- A docking tower sucks the dust out of a robot vacuum that has backed up to it. This part closes the gap between the tower's air nozzle and the robot's tail.
- Measure radii from the docked robot's upright axis, and heights from the floor.
- Nozzle: an opening 72 mm wide, from height 38.6 to 61.6, that runs straight back into the tower. Its end face is curved to radius 179.
- Robot's port: 72 mm wide, from height 38.5 to 64. The surface round it has radius 173.7 below the port, down to height 32, and 174 beside and above it, up to 66.
- The robot may stop 4 mm off to either side.
- Nothing latches the robot, so the part may push it away with no more than 1 N.
- Suction inside: up to 22 kPa. Dusty air, room temperature.
- One in each tower, 100,000 a year.

With a limit of 1 N, the seal can't be a squeezed block. It has to be a thin lip that bends easily and lets the suction do the pressing. The lip flares outward toward the robot, so the outside air pushes it onto the tail.

A sleeve reaches 5 mm into the nozzle and is glued there. From it the lip runs forward to radius 173.6, which is 0.1 to 0.4 mm into the tail's surface. It is about 0.9 mm thick above and below and 0.7 mm at the sides, and its edge is curved like the tail.

At the sides it flares by 5 mm, but the sides lean in by 0.6° toward the top, so at 4 mm off centre it laps the port's edge by only about 0.5 mm. On the other side the round tail then turns away by 4 x 41 / 174 = 0.9 mm, and the lip stands 0.5 to 0.8 mm clear of it. The suction has to close that gap. The lip is 8.2 mm long at the sides. With E = 4 MPa, 0.3 kPa bends it there by 0.0003 x 8.2^4 / (8 x 4 x 0.7^3 / 12) = 1.5 mm, of which 0.9 mm is forward. Above the port it laps by only 1 mm even when centred. Where the suction has to draw it 0.5 mm forward, its edge also comes down by 0.5 x 5.3 / 3.4 = 0.8 mm, and only 0.2 mm of lap is left.

The sides as drawn don't stand full suction. Even with the edge held on the tail, 22 kPa would bow the side lip inward by 0.022 x 8.2^4 / (185 x 4 x 0.7^3 / 12) = 4.7 mm, over half its length. It would pull its edge off the tail and fold into the port. The sides must be 1.3 mm thick and flare by 6 mm, which makes them 9.1 mm long. The same sum then gives 1.1 mm, the lap at 4 mm off centre is 1.5 mm, and 1 kPa still closes the gap on the other side. Above and below, the flare must grow to 4 mm, which leaves 0.9 mm of lap instead of 0.2 mm. Above the port remains a place to watch under full suction.

That lip keeps to the 1 N. For each mm of edge and mm of press it pushes with E x thickness^3 / (4 x length x flare^2), about 0.007 N all round. At 4 mm off centre, edge times press comes to 40 mm² above, 25 below and 42 at the near side, so the push is 0.007 x 107 = 0.7 N. The corners add to it, so the push has to be measured.

EPDM stays soft and is cheap to press in a two-part mould. The bore stays open at about 70 x 21 mm.

The part in CadQuery (millimetres):

```python
"""Mouth seal. The origin is the tower's centre on the floor; z is up, and the docked robot's axis stands at x = DOCK."""

import math
import cadquery as cq

SKIRT_R = 174.4
POCKET_HALF = 36
SILL = 38.5
DOCK = 256
NOZZLE_R, PORT_TOP, SEAL_T, SEAL_FLARE, SEAL_PRESS = SKIRT_R + 4.6, 61.5, 0.9, (5, 3.4), 0.3


def seal_skin(inset):
    """A sleeve in the nozzle and a lip that flares out of it, both curved to the robot's tail: the outer or the inner face."""
    tip, (wide, high) = SKIRT_R - 0.5 - SEAL_PRESS, SEAL_FLARE
    root, end, low, top = NOZZLE_R - 0.1, NOZZLE_R + 5, SILL + 0.1 + inset, PORT_TOP + 0.1 - inset
    levels = (
        cq.Workplane("XZ")
        .polyline([(end, low), (root, low), (tip, low - high), (tip, top + high), (root, top), (end, top)])
        .close()
        .revolve(60, (0, 0, 0), (0, 1, 0))
        .rotate((0, 0, 0), (0, 0, 1), -30)
    )
    half = POCKET_HALF + 0.1 - inset
    edge = [(math.sqrt(r**2 - y**2), y) for r, y in ((root, half), (tip, half + wide))]
    flank = [(end + 1, half), *edge, (edge[1][0] - 3, half + wide)]
    sides = (
        cq.Workplane("XY")
        .workplane(offset=20)
        .polyline(flank + [(x, -y) for x, y in flank[::-1]])
        .close()
        .extrude(60)
    )
    return levels.intersect(sides).rotate((0, 0, 0), (0, 0, 1), 180).translate((DOCK, 0, 0))


seal = seal_skin(0).cut(seal_skin(SEAL_T * 1.2))

result = seal
```
